When a robot's shoulder axis overruns its limit, a hardened 10 mm pin runs along an arc groove in the upper arm. This part softens the end of that run, one at each end of the groove.

- Groove: 12.5 mm wide, 10 mm deep, centre line at 50 mm radius, ends round.
- Pin: runs in the middle of the groove and reaches 9.5 mm into it. At first touch its centre is 8.75 mm from the centre of the groove's round end.
- From there the joint may turn 3° more before the links meet.
- Load: the drive's peak of 137 N m. A slow overrun with full payload brings about 4.3 J (estimate).

The part stays in place by itself and is renewed after a hard crash. Enclosed, with traces of grease. We need 1600 a year.

137 N m at 50 mm is 2740 N, to be taken within 3°, or 2.6 mm of travel. Soft rubber would bottom out, so I use polyurethane of 64 Shore D. At 1600 a year a small injection mould suits it.

The buffer is 10 mm wide and fills the groove's 10 mm depth. Over the pin's 9.5 mm of contact the mean stress across that width is 2740 / (10 × 9.5) = 29 MPa.

The material hardly changes volume, so it must have somewhere to go. The 10 mm width leaves 1.25 mm free on each side of the groove.

The back has the groove's own 6.25 mm radius and beds against the round end over the buffer's whole width. The face is hollowed to the pin's 5 mm radius, which spreads the blow instead of starting it on a line. Between the two, the middle is 10 mm long, so the full stroke squeezes it by about a quarter. It is glued in.

CAD program (OpenSCAD, mm):

```openscad
// J2 buffer.

$fn = 96;

stop_d = 10;
stop_r = 50;
stop_depth = 10;
stop_width = 12.5;
stop_buffer = 10;

buffer_high = stop_depth;

// From the centre of the pin, as it meets the buffer, to that of the groove's end.
buffer_angle = (stop_buffer + (stop_d - stop_width) / 2) / stop_r * 180 / PI;

pin = [-2 * stop_r * sin(buffer_angle / 2), 0];

module buffer() {
    linear_extrude(buffer_high)
        difference() {
            intersection() {
                translate([pin[0] + stop_d / 4, -stop_d / 2])
                    square([stop_width - pin[0] - stop_d / 4, stop_d]);
                hull() {
                    translate(pin) circle(d = stop_width);
                    circle(d = stop_width);
                }
            }
            translate(pin) circle(d = stop_d);
        }
}

buffer();
```
